Holds two taper roller bearings on the end of a stub shaft, in a robot's elbow linkage.

- Datum: the outer face of the last bearing's inner ring. Its bore is 25 mm.
- The shaft ends 0.5 mm inside that face and has an M8 thread, 18 mm deep, on its axis.
- The clamp must press the inner ring only; rollers and cage run close outside it.
- A fixed-height cover closes the room 6 mm above the datum. It turns with the outer rings, and its inside is 40 mm across.
- Clamping force: about 15 kN. Greased and sealed in.
- 300 a year.

With 6 mm under a turning cover, the screw decides the shape: an M8 cap head alone is 8 mm high. I take a countersunk M8 and sink its head fully into the washer.

That head is 18 mm across, and its 90° cone goes 4.5 mm deep to a 9 mm hole. A thickness of 5 mm holds it and leaves 1 mm to the cover.

The outside is 31 mm. It covers a ring 3 mm wide on the bearing, 264 mm², so 15 kN presses with 57 MPa. It also stays 4.5 mm clear of the cover all round and inside the cage.

Steel C45 carries the cone's spreading force better than mild steel. The piece is turned from bar, ground flat so that the clamp doesn't tilt the ring, and blackened.

The part in build123d (millimetres):

```python
"""End washer."""

from functools import cache
from build123d import *

CLEAR = {3: 3.4, 4: 4.5, 5: 5.5, 6: 6.6, 8: 9, 10: 11, 12: 13.5, 14: 15.5}  # ISO 273, medium
END_WASHER = (31, 5)


def half_section(*points):
    """(radius, z) corners of a round piece."""
    with BuildSketch(Plane.XZ) as section:
        Polygon(*points, align=None)
    return section.sketch


COUNTERSINK = 18  # for ISO 10642 M8


@cache
def make_end_washer():
    r, h, hole = END_WASHER[0] / 2, END_WASHER[1], CLEAR[8] / 2
    with BuildPart() as washer:
        revolve(half_section((hole, 0), (r, 0), (r, h), (COUNTERSINK / 2, h), (hole, h - COUNTERSINK / 2 + hole)), Axis.Z)
    return washer.part


result = make_end_washer()
```
